This is the idler-side half of a two-part bracket holding a robot hand on its wrist. Measure from the middle of the wrist axis. The idler bearing, 20 mm bore, lies 20 to 24 mm out, the supply cable comes through its centre, and the wrist's body, edges rounded 6 mm, reaches 30 mm up. The hand's foot, 38 x 21 mm, has its underside 43 mm up and four M3 threads at ±14 mm along the axis and ±6.75 mm across it. A socket 13 mm wide, 2.8 mm high and 4.5 mm deep faces outward 33.7 mm up; its wires, plug fitted, rise at the foot's back edge, through a notch in it 14 mm wide and 3 mm deep, which runs from 10 mm on this half's side of the middle to 4 mm past it. The wrist stops on a lug 15 mm wide and 3 mm high, 15.3 to 18.5 mm down. The other half must come off sideways while the hand stays on this one. Its two M3 screws lie parallel to the axis, 18.5 mm to each side of it and 36.7 mm up, and reach 5 mm past the middle into this half. A lid covers the cable, 29 mm out, on two small screws in 1.25 mm holes, 10.2 mm down and 37.2 mm up. Expect 3 N m about the axis, dry rooms and 300 a year.

The hand has to stay on this half alone, so all four foot screws must land in it, although two of them lie past the middle. A tenon 24.6 mm wide and 7 mm high therefore reaches 20.5 mm across, under the whole foot. The foot sits in a pilot 2 mm deep. 3 N m over screw rows 13.5 mm apart is 222 N, or 111 N a screw, little for M3.

A hollow spigot, 20 mm outside and 16 mm inside, fills the bearing and passes the cable. A plain flat face round the spigot would touch the outer ring of the bearing, 20 x 27 x 4 mm, as well as the inner one, and rub on it. That face is therefore milled back 0.3 mm between 21.5 and 28 mm diameter, so that only the inner ring bears; 1.7 mm of wall remain there. The cable then runs up a channel 23.5 mm wide, whose floor leaves 2 mm to the inner face, to a window that seats the socket. Behind it, a well and slot are open at the top, so that the wires can be laid in. Two M3 threads beside the tenon take the other half's screws.

The half is milled from 6061 and anodised, with the wrist's stop lug in one piece.

The model, in build123d:

```python
"""Fork cable half. The origin lies 18.5 below the middle of the wrist axis; x runs along that axis, with this half's arm at -x, y toward the foot's back edge and z up toward the hand."""

from functools import cache
from math import atan2, cos, hypot, pi, sin, sqrt
from build123d import *

CLEAR = {1.6: 1.8, 2: 2.2, 2.5: 2.7, 3: 3.4}  # clearance holes by thread
WRIST_Z = ARM_R = 18.5
FORK_GAP = 48
BRIDGE_Z, BAND_Z, FORK_TOP = 51, 59.5, 63.5
BRIDGE_Y, BRIDGE_FILLET, BRIDGE_CHAMFER, BRIDGE_BLEND, TOP_INSET = 23, 6, 1.2, 10, 5
CABLE_ARM = (27.6, 33)
CHANNEL_W, CHANNEL_Z, CHANNEL_X, CHANNEL_FILLET = 23.5, (6.5, 57.5), -26, 2
IDLER_BORE, IDLER_RIM, SPIGOT_D, SPIGOT_L = 16, 1.5, 20, 4
RELIEF_D, RELIEF_DEPTH = (21.5, 28), 0.3  # round the spigot's shoulder, clear of the bearing's outer ring
CLIP_Z, LID_BOSS_Z = 37.5, (8.3, 55.7)
CROSS_SCREW_Y = 18.5
CROSS_SCREW_Z = 55.2
CROSS_SCREWS = [(y, CROSS_SCREW_Z) for y in (-CROSS_SCREW_Y, CROSS_SCREW_Y)]
FOOT_SCREWS, FOOT_SCREW_HOLE = [(x, y) for x in (-14, 14) for y in (-6.75, 6.75)], 6.5
FOOT_X, FOOT_Y, FOOT_Z = 19, 10.5, (61.5, 66.7)  # the hand's foot
TENON_X, TENON_Y, TENON_Z = 20.5, 12.3, 56.5  # this half reaches into the other one and carries the whole foot
LID_X = CHANNEL_X - 3
SOCKET = (13, 2.8, 4.5)
SOCKET_Z = 52.2
SUPPLY_WELL, SUPPLY_WAY, SUPPLY_FLOOR = (-25.1, -18.2, -7, 7), 2.9, 52  # the well behind the socket, through which the plug on its wires comes up; half width and floor of the slot for the wires
SUPPLY_X = -3


def side(x):
    """Sketch plane (y, z) at x; it extrudes toward +x."""
    return Plane.YZ.offset(x)


def front(y):
    """Sketch plane (x, z) at y; it extrudes toward -y."""
    return Plane.XZ.offset(-y)


def level(z):
    return Plane.XY.offset(z)


def profile(*corners):
    """A polygon; a third number rounds that corner."""
    if sum(a[0] * b[1] - a[1] * b[0] for a, b in zip(corners, corners[1:] + corners[:1])) < 0:
        corners = corners[::-1]
    with BuildSketch() as sketch:
        Polygon(*[c[:2] for c in corners], align=None)
        for c in corners:
            if len(c) > 2 and c[2]:
                fillet(sketch.vertices().sort_by_distance((*c[:2], 0))[0], c[2])
    return sketch.sketch


def rect(u0, u1, v0, v1, r=0):
    return profile((u0, v0, r), (u1, v0, r), (u1, v1, r), (u0, v1, r))


def discs(d, *centres):
    with BuildSketch() as sketch:
        with Locations(*centres):
            Circle(d / 2)
    return sketch.sketch


def mouths(part, d, *planes):
    """The rims of the holes of one size, where they open in these planes."""
    rims = part.edges().filter_by(GeomType.CIRCLE).filter_by(lambda e: abs(e.radius - d / 2) < 0.001)
    return [e for e in rims if any(abs(p.to_local_coords(e @ 0.3).Z) + abs(p.to_local_coords(e.arc_center).Z) < 0.001 for p in planes)]


def lever(a, ra, b, rb):
    """Two circles and the tangents between them."""
    way, far = atan2(b[1] - a[1], b[0] - a[0]), hypot(b[0] - a[0], b[1] - a[1])
    off = atan2(sqrt(far ** 2 - (ra - rb) ** 2), ra - rb)
    on = lambda c, r, t: (c[0] + r * cos(way + t), c[1] + r * sin(way + t))
    with BuildSketch() as sketch:
        with BuildLine():
            Line(on(a, ra, -off), on(b, rb, -off))
            ThreePointArc(on(b, rb, -off), on(b, rb, 0), on(b, rb, off))
            Line(on(b, rb, off), on(a, ra, off))
            ThreePointArc(on(a, ra, off), on(a, ra, pi), on(a, ra, -off))
        make_face()
    return sketch.sketch


CUT, KEEP = Mode.SUBTRACT, Mode.INTERSECT


def fork_plan(arm, inset=0):
    """Half of the bridge from above."""
    edge, crown = arm
    with BuildSketch() as plan:
        with BuildLine():
            corner, apex = (edge - inset * 0.6, ARM_R - inset * 0.75), BRIDGE_Y - inset
            TangentArc((0, -apex), (corner[0], -corner[1]), tangent=(1, 0))
            ThreePointArc((corner[0], -corner[1]), (crown - inset, 0), corner)
            TangentArc((0, apex), corner, tangent=(1, 0))
            Line((0, apex), (0, -apex))
        make_face()
        fillet(plan.vertices().group_by(Axis.X)[-1], BRIDGE_BLEND - inset)
    return plan.sketch


def fork_half(arm):
    """One arm and half of the bridge, on the +x side."""
    inner, plan = FORK_GAP / 2, fork_plan(arm)
    with BuildPart() as half:
        extrude(level(WRIST_Z) * plan, BAND_Z - WRIST_Z, dir=(0, 0, 1))
        loft([level(BAND_Z) * plan, level(FORK_TOP) * fork_plan(arm, TOP_INSET)], ruled=True)
        extrude(front(0) * profile((-1, 0), (inner, 0), (inner, BRIDGE_Z, BRIDGE_FILLET), (-1, BRIDGE_Z)), 30, both=True, mode=CUT)
        chamfer(half.edges().filter_by_position(Axis.Z, BRIDGE_Z - 0.01, BRIDGE_Z + 0.01).filter_by(GeomType.CIRCLE), BRIDGE_CHAMFER)
        for s in (-1, 1):  # the arm's flanks, which swell into the bridge
            extrude(side(0) * profile((s * ARM_R, 0), (s * ARM_R, BRIDGE_Z - 7, 12), (s * (ARM_R + 2.2), BRIDGE_Z), (s * 30, BRIDGE_Z), (s * 30, 0)), 40, mode=CUT)
        revolve(half.faces().sort_by(Axis.Z)[0] & level(WRIST_Z) * rect(inner, 40, -ARM_R, 0), Axis((0, 0, WRIST_Z), (1, 0, 0)), 180)  # the arm's domed end
        extrude(level(BRIDGE_Z - 1) * discs(FOOT_SCREW_HOLE, *[p for p in FOOT_SCREWS if p[0] > 0]), TENON_Z - BRIDGE_Z + 1, mode=CUT)
    return half.part


def tenon_plan(play=0):
    """Its round corners lead it in."""
    x, y = TENON_X + play, TENON_Y + play
    return profile((0, -y), (x, -y, 3.3), (x, y, 3.3), (0, y))


@cache
def make_fork_cable_half():
    inner, (wide, high, deep) = -FORK_GAP / 2, SOCKET
    with BuildPart() as half:
        add(mirror(fork_half(CABLE_ARM), Plane.YZ, mode=Mode.PRIVATE))
        extrude(level(TENON_Z) * tenon_plan(), FORK_TOP - TENON_Z)
        extrude(side(inner) * discs(SPIGOT_D, (0, WRIST_Z)), SPIGOT_L)
        chamfer(mouths(half, SPIGOT_D, side(inner + SPIGOT_L)), 0.5)
        extrude(side(inner) * (discs(RELIEF_D[1], (0, WRIST_Z)) - discs(RELIEF_D[0], (0, WRIST_Z))), -RELIEF_DEPTH, mode=CUT)  # only the bearing's inner ring bears
        with BuildSketch(side(inner)):  # lug that ends the wrist's travel
            add(discs(2 * ARM_R, (0, WRIST_Z)))
            add(rect(-7.5, 7.5, -1, 3.2), mode=KEEP)
        extrude(amount=3)
        with BuildPart(mode=CUT) as channel:  # for the arm's cable, with a clip and two bosses for a lid
            extrude(side(CHANNEL_X) * lever((0, CHANNEL_Z[0] + CHANNEL_W / 2), CHANNEL_W / 2, (0, CHANNEL_Z[1] - CHANNEL_W / 2), CHANNEL_W / 2), -10)
            fillet(channel.edges().group_by(Axis.X)[-1], CHANNEL_FILLET)
        extrude(side(CHANNEL_X - 1) * discs(IDLER_BORE, (0, WRIST_Z)), 10, mode=CUT)
        fillet(mouths(half, IDLER_BORE, side(CHANNEL_X)), IDLER_RIM)
        for z, s in zip(LID_BOSS_Z, (-1, 1)):
            extrude(side(CHANNEL_X + IDLER_RIM) * profile((-4.6, z + 2 * s), (-4.6, z + 0.9 * s), (-2.6, z + 1.2 * s, 1.3), (-1.5, z - 2 * s, 1.8), (1.5, z - 2 * s, 1.8), (2.6, z + 1.2 * s, 1.3), (4.6, z + 0.9 * s), (4.6, z + 2 * s)), -3 - IDLER_RIM)
        extrude(side(CHANNEL_X) * rect(2.5, CHANNEL_W / 2 + 0.2, CLIP_Z - 1, CLIP_Z + 1), -2.5)
        extrude(side(CHANNEL_X) * rect(5, 8.2, CLIP_Z - 2, CLIP_Z + 2), -3, mode=CUT)
        extrude(side(LID_X) * discs(1.25, *[(0, z) for z in LID_BOSS_Z]), CHANNEL_X - LID_X, mode=CUT)
        with BuildSketch(side(CHANNEL_X + deep)):  # window into the bridge, which is the seat of the hand's socket
            with Locations((0, SOCKET_Z)):
                RectangleRounded(wide + 0.1, high + 0.1, 1.05)
        extrude(amount=LID_X - CHANNEL_X - deep, mode=CUT)
        extrude(level(FOOT_Z[0]) * rect(-FOOT_X - 0.05, FOOT_X + 0.05, -FOOT_Y - 0.05, FOOT_Y + 0.05, 2.1), 5, mode=CUT)  # pilot for the hand's foot
        with BuildSketch(level(SUPPLY_FLOOR)):  # well and slot are open at the top, and the leads are laid in
            add(rect(*SUPPLY_WELL, 2.1))
            add(profile((SUPPLY_WELL[1], -SUPPLY_WAY - 1), (SUPPLY_WELL[1] + 0.5, -SUPPLY_WAY), (SUPPLY_X + 1.5, -SUPPLY_WAY, 2.1), (SUPPLY_X + 1.5, SUPPLY_WAY, 2.1),
                        (SUPPLY_WELL[1] + 0.5, SUPPLY_WAY), (SUPPLY_WELL[1], SUPPLY_WAY + 1)))
        extrude(amount=12, mode=CUT)
        extrude(level(TENON_Z + 1) * rect(SUPPLY_X - 8, SUPPLY_X + 5, -SUPPLY_WAY, FOOT_Y + 0.05, 2.1), 12, mode=CUT)
        extrude(level(TENON_Z) * discs(CLEAR[3], *FOOT_SCREWS), 10, mode=CUT)
        extrude(side(0) * discs(3, *CROSS_SCREWS), -6.5, mode=CUT)  # M3
    return half.part


result = make_fork_cable_half()
```
